- A crossbar under each end of a router's slotted bed. The bed's planks are bolted down to it from below.
- Datum: the bed's underside and the middle of the machine's width, in mm.
- It stands against the inner face of a 15 thick end plate, whose holes for M5 screws are at ±60 and ±180, 8 down. The screws reach 11 past the plate.
- Six planks lie on top, with their middles at ±30, ±90 and ±150. Each has a slot below for an M6 nut: lips 3 thick, 10.5 deep in all. The bolts stand 10 from the end plate.
- The gantry's cross plate passes beneath, 17 down, and comes within 4 of the end plate. Nothing may hang into its way.
- The M6 bolts are tightened to 4 N m, about 3.3 kN each. Cutting adds 100 N in any direction.
- 1,600 a year; one design for both ends.

Only 17 mm are free between the bed and the passing cross plate. A 16 mm high bar uses that room and leaves 1 mm. It is 6061-T6 flat bar, 20 x 16 mm, sawn to 380 mm, then drilled and tapped: the stock already has the section, so little is left to machine.

The bolt heads must not hang down either. Each sits in an 11 mm counterbore, 9 mm deep, which leaves 7 mm of bar under the head. An M6 x 16 bolt then reaches 16 - 7 = 9 mm into the plank. That passes the 3 mm lips and a 5.2 mm nut, and stops 1.5 mm short of the slot's floor.

The M5 threads for the end plate come in from the side, 12.5 mm deep, and would run into a bolt hole at the same place. They lie midway between bolts or beyond the last one, always 30 mm from the nearest. The pattern is symmetrical, so one bar fits either end.

The model, in OpenSCAD:

```openscad
// Ledger. z = 0 is its own underside, 16 below the bed's underside, which lies on z = 16.
// x = 0 is the middle of the machine's width; the end plate's inner face is at y = -10.

$fn = 96;

PLANK_PITCH = 60;
PLANKS = 6;
LEDGER_L = 380;
LEDGER_W = 20;
LEDGER_H = 16;
LEDGER_SINK = 9;
LEDGER_SCREW_XS = [-180, -60, 60, 180];
PITCH = 0.8;       // M5
CORE = 4.2;        // M5
CLEAR = 6.6;       // M6
COUNTERBORE = 11;  // M6
PLANK_XS = [for (k = [0 : PLANKS - 1]) (k - (PLANKS - 1) / 2) * PLANK_PITCH];
eps = 0.01;

// The holes start at z = 0 and go up.
module bore(d, depth) {
    translate([0, 0, -eps])
        cylinder(d = d, h = depth + eps);
}

// A blind hole that ends in the drill's point.
module drilled(d, depth) {
    rotate_extrude()
        polygon([[0, -eps], [d / 2, -eps], [d / 2, depth], [0, depth + 0.3 * d]]);
}

module tapped(m, depth) {
    drilled(CORE, depth + 2 * PITCH);
    bore(m, depth);
}

module counterbored(depth, sink) {
    bore(CLEAR, depth + eps);
    bore(COUNTERBORE, sink);
}

module ledger() {
    difference() {
        translate([-LEDGER_L / 2, -LEDGER_W / 2, 0])
            cube([LEDGER_L, LEDGER_W, LEDGER_H]);

        // screws through the end plate, from the front
        for (x = LEDGER_SCREW_XS)
            translate([x, -LEDGER_W / 2, LEDGER_H / 2])
                rotate([-90, 0, 0])
                    tapped(5, 12.5);

        // bed screws, from below
        for (x = PLANK_XS)
            translate([x, 0, 0])
                counterbored(LEDGER_H, LEDGER_SINK);
    }
}

ledger();
```
